Two panel leads enter a waterproof housing through a rubber plug. Your part squeezes that plug and keeps it squeezed.

Zero is the housing's inner face, on the plug's axis; heights go away from that face. The plug lies on it, 9 mm across and 3.5 thick when free, in a round seat of 10 mm bore whose wall ends at 4.6. It must be pressed to 3.0, and it then pushes back with roughly 30 N. The leads are 1.5 mm thick, 2 mm either side of the axis, and run straight on through your part.

Five bosses, 4.8 across, stand round the seat on a radius of 11, 72° apart, one of them in line with the two leads. They end at height 5 and have pilots 5.4 deep for 2.2 by 6.5 mm thread-forming screws. The room beyond holds loose wiring.

It stays dry but gets hot under a sunlit lid. Quantity: 30,000 a year.

The squeeze is fixed by a hard stop, so it does not depend on how tightly the screws are driven. The plate lies on the five bosses at height 5, and a round pad on it, 2 mm high, reaches into the seat, to height 3.0. The plug is then pressed from 3.5 to 3.0 mm, or 14%. The seat's wall ends 0.4 mm short of the plate and cannot hold it off.

The pad is 9.7 mm across, so rubber has little gap to creep into. A chamfer leads it in. Two 1.8 mm holes pass the leads.

Five arms, 4 mm wide, run from a 12 mm disc to the screws, each of which carries about 6 N. With a plate 2 mm thick, 4.5 mm of each screw enters its boss. ASA serves here as in the lid. The flat star with a pad on one side is moulded in two plain halves.

The model, in CadQuery:

```python
"""Wire plate. Five-armed pressing plate of the wire seal

Here z = 0 is the face that lies on the bosses, at the brief's height 5, and z runs toward the housing's inner face: z = 5 - height.
"""

import math
import cadquery as cq

HEIGHT = 145
DRAFT = 1
SMALL_CLEAR = 2.5
HEAD_WALL = 2
FIELD_DEPTH = 3.2
CEILING_Z = HEIGHT - FIELD_DEPTH - HEAD_WALL
GLAND_D = 10
GLAND_T = 3
GLAND_SCREW_R, GLAND_SCREWS, GLAND_BOSS, PLATE_T, LEAD_PITCH = 11, 5, CEILING_Z - 5, 2, 4


def lean(height, angle=DRAFT):
    return abs(height) * math.tan(math.radians(angle))


def post(d, foot, tip, bevel, draft=DRAFT):
    """A round boss between two heights: d across at its tip, wider at its foot, with a bevelled tip."""
    return (
        cq.Workplane("XZ")
        .moveTo(0, foot)
        .lineTo(d / 2 + lean(tip - foot, draft), foot)
        .lineTo(d / 2 + lean(bevel, draft), tip - bevel)
        .lineTo(d / 2 - bevel, tip)
        .lineTo(0, tip)
        .close()
        .revolve(360, (0, 0, 0), (0, 1, 0))
    )


star = (
    cq.Sketch()
    .circle(GLAND_D / 2 + 1)
    .parray(GLAND_SCREW_R / 2, 0, 360, GLAND_SCREWS)
    .rect(GLAND_SCREW_R, 4)
    .reset()
    .parray(GLAND_SCREW_R, 0, 360, GLAND_SCREWS)
    .circle(3)
    .reset()
    .clean()
    .vertices()
    .fillet(0.8)
    .reset()
    .parray(GLAND_SCREW_R, 0, 360, GLAND_SCREWS)
    .circle(SMALL_CLEAR / 2, mode="s")
    .reset()
)

result = (
    cq.Workplane("XY")
    .placeSketch(star)
    .extrude(-PLATE_T)
    .union(post(GLAND_D - 0.3, 0, CEILING_Z - GLAND_T - GLAND_BOSS, 0.4))
    .faces(">Z")
    .workplane(origin=(0, 0, 0))
    .rarray(LEAD_PITCH, 1, 2, 1)
    .hole(1.8)
)
```
